To free the rear end of a server rail, a finger pushes this bar inward. It joins two latch arms, which then swing out from behind the rack post. Position is given as x back from the rail's rear flange, y inward from the post's edge and z from the centre line, in mm.

- The arms' tabs: outer faces at y 1.72, x 17.0 to 22.4, from z ±10.3 outward.
- One 2 mm rivet in each tab, at x 19.7, z ±15.7.
- The bar must pass the post's edge, so nothing lies outside y 0, rivet ends included.
- Behind it a leaf spring lies at y 2.63, open between z ±4.9.
- Push: up to 30 N in the middle, with the finger kept from slipping off.
- Bare fingers touch it; dry indoor air.
- 100,000 a year.

The tabs leave 1.72 mm to the post's edge. Sheet of 1.52 mm uses that and keeps 0.2 mm clear. The rivets are countersunk flush in the outer face for the same reason.

The finger's place is a dish about 1.9 mm deep, bent inward over the middle 13 mm. It guides the finger, stays inside the post's edge and passes through the opening in the leaf.

The bar is 40.4 mm long and 6.3 mm wide at its ends, widened to 7.7 mm at the dish. With 30 N between rivets 31.4 mm apart, the moment is 236 Nmm and the stress about 80 MPa.

I choose 430 stainless: it needs no plating for fingers to rub off. A progressive die cuts and bends it, and tumbling takes off the burrs.

The model, in OpenSCAD:

```openscad
/* Latch bar. The rail's rear flange lies at x = 550 and the post's edge at y = 1.7; z = 0 is the centre line. */

$fn = 96;
eps = 0.01;

SIDES = [1, -1];
BAR_T = 1.52;
PLAY = 0.1;
RUN = 0.2;
PIN_Y = -5.85;
HOLE_SPAN = 465.1;
OPENING = 450;
POST_Y = PIN_Y + (HOLE_SPAN - OPENING) / 2;
HOOK_Y = POST_Y + RUN;  // all that passes a post stays inside it
BAR_X = [566.8, 573.1];
BAR_Z = 20.2;
DISH_X = 565.4;
DISH_Z = 6.5;
DISH_H = 1.5;
SMALL = [2, 3.2];  // rivet hole and countersink diameters

BAR_RIVETS = [for (s = SIDES) [569.7, s * 15.7]];

function unit(v) = v / norm(v);
function reverse(list) = [for (i = [len(list) - 1 : -1 : 0]) list[i]];

// The points of one corner c between p and n, rounded with radius r.
function corner(p, c, n, r) =
    r == 0 ? [c] :
    let (
        a = unit(p - c),
        b = unit(n - c),
        half_angle = acos(a * b) / 2,
        centre = c + unit(a + b) * r / sin(half_angle),
        start = c + a * r / tan(half_angle) - centre,
        from = atan2(start[1], start[0]),
        sweep = sign(cross(c - p, n - c)) * (180 - 2 * half_angle),
        steps = ceil($fn * abs(sweep) / 360)
    )
    [for (i = [0 : steps])
        let (t = from + sweep * i / steps)
        centre + r * [cos(t), sin(t)]];

// An outline, extruded along its plane's normal; a corner's third number is its radius.
module plate(depth, corners) {
    count = len(corners);
    xy = [for (c = corners) [c[0], c[1]]];
    linear_extrude(height = depth)
        polygon([
            for (i = [0 : count - 1])
                each corner(xy[(i + count - 1) % count], xy[i], xy[(i + 1) % count], corners[i][2])
        ]);
}

// The upper half of an outline, with its mirror image.
function both(half) = concat(
    reverse(half),
    [for (c = half) if (c[1] != 0) [c[0], -c[1], c[2]]]
);

y = HOOK_Y + BAR_T / 2;
outline = [
    [DISH_X, DISH_Z + 2.1, 0.7],
    [BAR_X[0], DISH_Z + 2.1, 0.6],
    [BAR_X[0], BAR_Z, 1],
    [BAR_X[1], BAR_Z, 1]
];

// the two faces of the bent sheet, each bend with its own radius
slope = atan(2 * DISH_H / DISH_Z);
mitre = BAR_T / 2 * tan(slope / 2);
rise = BAR_T / 2 / cos(slope);
outer = [
    [y + 2 * DISH_H - rise, 0, 10],
    [y - BAR_T / 2, DISH_Z - mitre, 2 * BAR_T],
    [y - BAR_T / 2, BAR_Z + eps, 0]
];
inner = [
    [y + 2 * DISH_H + rise, 0, 10 + BAR_T],
    [y + BAR_T / 2, DISH_Z + mitre, BAR_T],
    [y + BAR_T / 2, BAR_Z + eps, 0]
];

module sheet() {
    translate([DISH_X - eps, 0, 0])
        rotate([90, 0, 90])
            plate(BAR_X[1] - DISH_X + 2 * eps, concat(both(outer), reverse(both(inner))));
}

module blank() {
    translate([0, 10, 0])
        rotate([90, 0, 0])
            plate(10, both(outline));
}

// A countersunk hole, from z = 0 upwards.
module csk_hole(d, csk_d, depth) {
    translate([0, 0, -eps]) {
        cylinder(d = d, h = depth + 2 * eps);
        // 90 degree countersink
        cylinder(r1 = csk_d / 2 + eps, r2 = 0, h = csk_d / 2 + eps);
    }
}

module bar() {
    difference() {
        intersection() {
            sheet();
            blank();
        }
        for (p = BAR_RIVETS)
            translate([p[0], HOOK_Y, p[1]])
                rotate([-90, 0, 0])
                    csk_hole(SMALL[0] + PLAY, SMALL[1], BAR_T);
    }
}

bar();
```
